Each corner of a multirotor has an arm with one motor upright on top and a second hanging from a plate bolted under its tip. Distances are from the craft's centre along the arm.

- Root: clamped between flat plates that end 81 to 82 mm out. M3 screws at 54 and 75 mm; 3 mm dowels at 52 mm, 7.5 mm to each side, over which the arm must slide by hand.
- Motor axis at 239.5 mm. Four M3 screws on a 19 mm circle, at 45 degrees to the arm, come from below; the plate's own motor screws lie straight under them. Heads are 5.7 mm across and 1.65 high, and the plate must seat flat.
- The motors are 37.2 mm across, and the plate's bolts must pass outside them into press nuts (4.2 mm holes).
- A key must reach the upper rotor's retaining screw, on the motor axis, from below.
- Both motors together lift 65 N at most.
- 2,000 a year.

Two jobs set the thickness: bending, and hiding two layers of screw heads. At 7 mm, counterbores 3.6 mm deep take both heads (3.3 mm together) and leave 3.4 mm under the upper motor.

The arm is drilled and routed from phenolic laminate. Its root is 24 mm wide for the dowels, whose 3.05 mm holes slide on. The shank narrows to 18 mm to block less of the rotor's wash. The tip widens to 39 mm, or 45 over its two ears for the outer bolts; the other two sit in the neck behind the motor. An 8 mm hole on the axis lets a key reach the rotor's retaining screw.

The weak place is where the 18 mm shank begins, 90 mm out: 65 × 150 / 147 mm³ = 66 MPa, against 50 allowed. Full thrust therefore needs a stronger laminate in this same shape, or a limit of about 49 N.

The model, in FreeCAD:

```python
"""Arm."""

import math

import FreeCAD as App
import Part
from FreeCAD import Vector

M3_CLEAR = 3.2
PRESS_NUT_HOLE = 4.2
REACH = 479 / 2
ARM_T = 7
ROOT_END = 46
ROOT_INNER = 54
ROOT_OUTER = 75
ROOT_HALF, ARM_HALF, TIP_HALF = 12, 9, 19.5
DOWEL_D = 3
DOWEL_AT = (52, 7.5)
DOWEL_SLIP = DOWEL_D + 0.05
EAR_BOLT, NECK_BOLT = (REACH + 18, 14.5), (REACH - 22.5, 9.5)
HEAD_POCKET_D, HEAD_POCKET_DEPTH = 6.5, 3.6  # takes the screw heads of both motors
SHAFT_RELIEF_D = 8
MOTOR_PCD = 19  # four M3 on the standard 19 mm circle


def on_arm(along, across):
    """The point (along, across), turned 45 degrees anticlockwise about the origin."""
    return ((along - across) * math.sqrt(0.5), (along + across) * math.sqrt(0.5))


def flipped(corners, sx=1, sy=1):
    """Mirrored corners, still in the same sense of rotation."""
    return [(sx * x, sy * y, *rest) for x, y, *rest in corners][::sx * sy]


def four(x, y):
    return [(x, y), (-x, y), (-x, -y), (x, -y)]


def roundings(corners):
    """For each corner: where its arc starts, its middle and where it ends."""
    arcs = []
    for before, (x, y, radius), after in zip(corners[-1:] + corners, corners, corners[1:] + corners[:1]):
        corner = Vector(x, y, 0)
        back = (Vector(before[0], before[1], 0) - corner).normalize()
        ahead = (Vector(after[0], after[1], 0) - corner).normalize()
        half = back.getAngle(ahead) / 2
        reach, sag = radius / math.tan(half), radius / math.sin(half) - radius
        arcs.append((corner + back * reach, corner + (back + ahead).normalize() * sag, corner + ahead * reach))
    return arcs


def outline(corners):
    """A face with rounded corners."""
    arcs = roundings(corners)
    edges = []
    for (start, middle, end), following in zip(arcs, arcs[1:] + arcs[:1]):
        edges.append(Part.Arc(start, middle, end).toShape())
        if (following[0] - end).Length > 1e-6:
            edges.append(Part.LineSegment(end, following[0]).toShape())
    return Part.Face(Part.Wire(edges))


ARM_DOWELS = [(DOWEL_AT[0], side * DOWEL_AT[1]) for side in (1, -1)]
MOTOR_SCREWS = four(*on_arm(MOTOR_PCD / 2, 0))
TIP_BOLTS = [(x, side * y) for x, y in (EAR_BOLT, NECK_BOLT) for side in (1, -1)]
TIP_SIDE = [(REACH - 13, -TIP_HALF, 15), (REACH + 9, -TIP_HALF, 12), (REACH + 21, -24, 6), (REACH + 28, -13, 6)]
TIP = [*TIP_SIDE, (REACH + 17, 0, 9), *flipped(TIP_SIDE, 1, -1)]
SHANK = [(ROOT_END, -ROOT_HALF, 3), (79, -ROOT_HALF, 10), (88, -ARM_HALF, 10), (REACH - 41, -ARM_HALF, 40)]
ARM = [*SHANK, *TIP, *flipped(SHANK, 1, -1)]
ARM_HOLES = {M3_CLEAR: [(ROOT_INNER, 0), (ROOT_OUTER, 0), *[(REACH + x, y) for x, y in MOTOR_SCREWS]], DOWEL_SLIP: ARM_DOWELS, PRESS_NUT_HOLE: TIP_BOLTS,
             SHAFT_RELIEF_D: [(REACH, 0)]}


def plate(corners, thickness, holes):
    """A flat piece: its outline and its through holes."""
    part = outline(corners).extrude(Vector(0, 0, thickness))
    for diameter, places in holes.items():
        for x, y in places:
            part = part.cut(Part.makeCylinder(diameter / 2, thickness + 2, Vector(x, y, -1)))
    return part


part = plate(ARM, ARM_T, ARM_HOLES)
for x, y in MOTOR_SCREWS:
    part = part.cut(Part.makeCylinder(HEAD_POCKET_D / 2, HEAD_POCKET_DEPTH, Vector(REACH + x, y, 0)))

result = part
Part.show(result)
```
